A freezer cabinet 711 mm wide and 1,574 mm high must be closed at the rear after its shell has been painted and its liner slid in from behind; foam is then injected through this closure, with the cabinet lying on its face and a fixture taking the pressure. Positions are mm right/mm up from the middle, seen from the front: the side walls' rear flanges have 3.2 mm holes at ±343.5/±250, ±750, sleeves of 30 mm pass at 0/480 and 150/80, and 4.2 mm tapping screws hold a drain tray at −205, −17/389, pipe clips at −225, −25/537 and a rear cover at −287, 137/317, 532, 747. The tray holds at most 1 L of water, the foam gun needs a 20 mm hole that a snap-in plug closes later, and 2,000 are made a year for rooms of up to 32 °C.

Because the shell is already painted when the liner goes in, welding this sheet on would burn the finish. It is screwed on instead, through eight 5 mm holes over the walls' pilot holes.

A flat sheet of 0.6 mm galvanised steel will do. The fixture carries the foam's pressure, and afterwards the foam supports the sheet. The zinc protects it without paint. It measures 707 × 1,570 mm, which keeps its edges 2 mm inside the cabinet's outline all round.

The 20 mm filling hole is in the middle, so the foam has equally far to flow to the top and the bottom. With the cabinet on its face this sheet is uppermost, and air collects under it. Six 2 mm vents, 320 mm to either side and at heights of 0 and ±745 mm, let it out near the edges.

Sleeves get 30.6 mm holes. Tray, clips and cover get 3.2 mm pilot holes. All are laser cut with the outline.

CAD program (build123d, mm):

```python
"""Back."""

from functools import cache
from build123d import *

THIN = 0.6
LAP_HOLE = 12  # from a flange's heel to its screws
PILOT, CLEAR = 3.2, 5  # for 4.2 tapping screws
WIDTH = 711
ROOM_W = 610
ROOM_H = 1473
WALL = (WIDTH - ROOM_W) / 2
BODY_H = ROOM_H + 2 * WALL
SLEEVE_D = 30
DRAIN_Z, PORT_AT = 480, (150, 80)  # from the middle of the back wall
BACK_SCREWS = [(s * (WIDTH / 2 - LAP_HOLE), z) for s in (-1, 1) for z in (-750, -250, 250, 750)]
BLANK_D = 20
FILL_AT = (0, 0)
FOAM_VENT, FOAM_VENTS = 2, [(y, z) for y in (-320, 320) for z in (-745, 0, 745)]


def grid(us, vs):
    return [(u, v) for u in us for v in vs]


def span(size, middle=0):
    return middle - size / 2, middle + size / 2


TRAY_H = 70
TRAY_Y = -75
TRAY_Z = -480
TRAY_SCREWS = grid((-130, 58), [TRAY_H + 12])
LOOP_Y = (-240, -40)
PIPE_CLIP_Z = -250
PIPE_CLIP_SCREW = (15, 0)
REAR_W = 400
REAR_SCREWS = grid(span(REAR_W + 2 * LAP_HOLE, TRAY_Y), (-470, -255, -40))


def rod(d, ends, points=((0, 0),), plane=Plane.XY, mode=Mode.ADD, flats=None):
    with BuildSketch(plane.offset(ends[0])) as section, Locations(*points):
        Circle(d / 2)
        if flats:
            Rectangle(flats, d, mode=Mode.INTERSECT)
    extrude(section.sketch, ends[1] - ends[0], mode=mode)


def drill(d, ends, points=((0, 0),), plane=Plane.XY, flats=None):
    rod(d, ends, points, plane, Mode.SUBTRACT, flats)


def pad(size, radius, ends, centre=(0, 0), plane=Plane.XY, mode=Mode.ADD, taper=0):
    with BuildSketch(plane.offset(ends[0])) as section, Locations(centre):
        RectangleRounded(*size, radius)
    extrude(section.sketch, ends[1] - ends[0], taper=taper, mode=mode)


@cache
def make_back():
    with BuildPart() as back:
        pad((WIDTH - 4, BODY_H - 4), 2, (-THIN, 0))
        drill(CLEAR, (-THIN, 0), BACK_SCREWS)
        drill(SLEEVE_D + 0.6, (-THIN, 0), [(0, DRAIN_Z), PORT_AT])
        drill(PILOT, (-THIN, 0), TRAY_SCREWS, Plane(Pos(TRAY_Y, BODY_H / 2 + TRAY_Z)))
        drill(PILOT, (-THIN, 0), grid(LOOP_Y, [BODY_H / 2 + PIPE_CLIP_Z]), Plane(Pos(PIPE_CLIP_SCREW)))
        drill(PILOT, (-THIN, 0), REAR_SCREWS, Plane(Pos(Y=BODY_H / 2)))
        drill(BLANK_D, (-THIN, 0), [FILL_AT])
        drill(FOAM_VENT, (-THIN, 0), FOAM_VENTS)
    return back.part


result = make_back()
```
